This is the lower of two plates that hold a drone's four arms; the other lies 26.5 mm above it, centre to centre. Datum: the aircraft's centre, x sideways, y to the tail.

- Arms on the diagonals. Each has clamps at radii 50 and 80, with M3 bolts 14.5 either side of the diagonal, and a 3 mm dowel at radius 44, held without play.
- M3 spacers between the plates at (±69, 24) and (±69, -16).
- M3 posts for the belly cover and camera at (±54, ±20).
- Boards on M3 spacers: above on a 45 mm square, below on 49 x 58.

Leads must pass through on all four sides. A landing puts 175 N upward on each foot, at radius 289.5. Room: an oval 176 x 212, centred at y = 4. It flies outdoors in dry weather. We need 100 a year, as light as is sensible.

The two plates work as the flanges of a box. Their narrowest neck, 42 mm between two lead windows, lies at radius 35. There the landing gives 175 x 254.5 / 26.5 = 1,680 N in each. With 1.5 mm sheet that is about 27 MPa. 7075-T6 carries this easily, and its strength also helps around the small bolt holes.

The plate is flat, so I laser-cut it: a new hole pattern costs no tooling. The outline is a square with its corners cut off, 40 mm wide at each arm, reaching 87 mm out so that it supports the outer clamps fully.

Four windows of 24 x 22 mm, one on each side, let the leads through, and a 30 mm eye opens the middle. Screw holes are 3.3 mm, to take up small errors between neighbours. The four dowel holes are different: they fix where the arms stand, so they are reamed to 2.98 mm and grip the pins.

The model, in OpenSCAD:

```openscad
// Lower plate.

$fn = 96;

ARM_ANGLES = [-45, 45, 135, 225];  // front left, rear left, rear right, front right
M3_CLEAR = 3.3;
BODY_Y = 4;
// thickness, reach along an arm, width there
PLATE_T = 1.5;
PLATE_R = 87;
PLATE_END = 40;
PLATE_CORNER = 4;
PLATE_EYE = 30;
WINDOW_R = 50;
WINDOW_L = 24;
WINDOW_W = 22;
WINDOW_CORNER = 4;
CLAMP_BOLTS = 29;
CLAMP_R = [50, 80];
PIN_R = 44;
PIN_HOLE = 2.98;
// spacers between the plates, about the centre of the body
EDGE_X = 69;
EDGE_Y = 20;
BELLY_HOLES = [108, 40];  // the belly's screws stand clear of the camera mount
BOARD_HOLES = 45;  // M3 on a 45 mm square
COMPUTER_HOLES = [49, 58];
eps = 0.01;

// X and Y of a point r out along arm k.
function on_arm(k, r, across = 0) =
    let (a = ARM_ANGLES[k])
    [r * cos(a) - across * sin(a), r * sin(a) + across * cos(a)];

function corners(w, l) = [for (x = [1, -1], y = [1, -1]) [x * w / 2, y * l / 2]];

CLAMP_POINTS = [for (k = [0:3], r = CLAMP_R, s = [1, -1]) on_arm(k, r, s * CLAMP_BOLTS / 2)];
ARM_PINS = [for (k = [0:3]) on_arm(k, PIN_R)];
BELLY_POSTS = corners(BELLY_HOLES[0], BELLY_HOLES[1]);
EDGE_POSTS = [for (p = corners(2 * EDGE_X, 2 * EDGE_Y)) p + [0, BODY_Y]];
BOARD_POSTS = corners(BOARD_HOLES, BOARD_HOLES);
COMPUTER_POSTS = corners(COMPUTER_HOLES[0], COMPUTER_HOLES[1]);
LOWER_HOLES = concat(CLAMP_POINTS, EDGE_POSTS, BELLY_POSTS, BOARD_POSTS, COMPUTER_POSTS);

module rounded_rectangle(l, w, r) {
    offset(r = r)
        square([l - 2 * r, w - 2 * r], center = true);
}

module plate_flat(holes) {
    difference() {
        offset(r = PLATE_CORNER)
            offset(delta = -PLATE_CORNER)
                polygon([for (k = [0:3], s = [-1, 1]) on_arm(k, PLATE_R, s * PLATE_END / 2)]);
        circle(d = PLATE_EYE);
        for (a = [0:90:270])
            rotate(a)
                translate([WINDOW_R, 0])
                    rounded_rectangle(WINDOW_L, WINDOW_W, WINDOW_CORNER);
        for (p = holes)
            translate(p)
                circle(d = M3_CLEAR);
    }
}

module centre_plate(holes) {
    difference() {
        linear_extrude(PLATE_T)
            plate_flat(holes);
        for (p = ARM_PINS)
            translate([p[0], p[1], -eps])
                cylinder(d = PIN_HOLE, h = PLATE_T + 2 * eps);
    }
}

centre_plate(LOWER_HOLES);
```
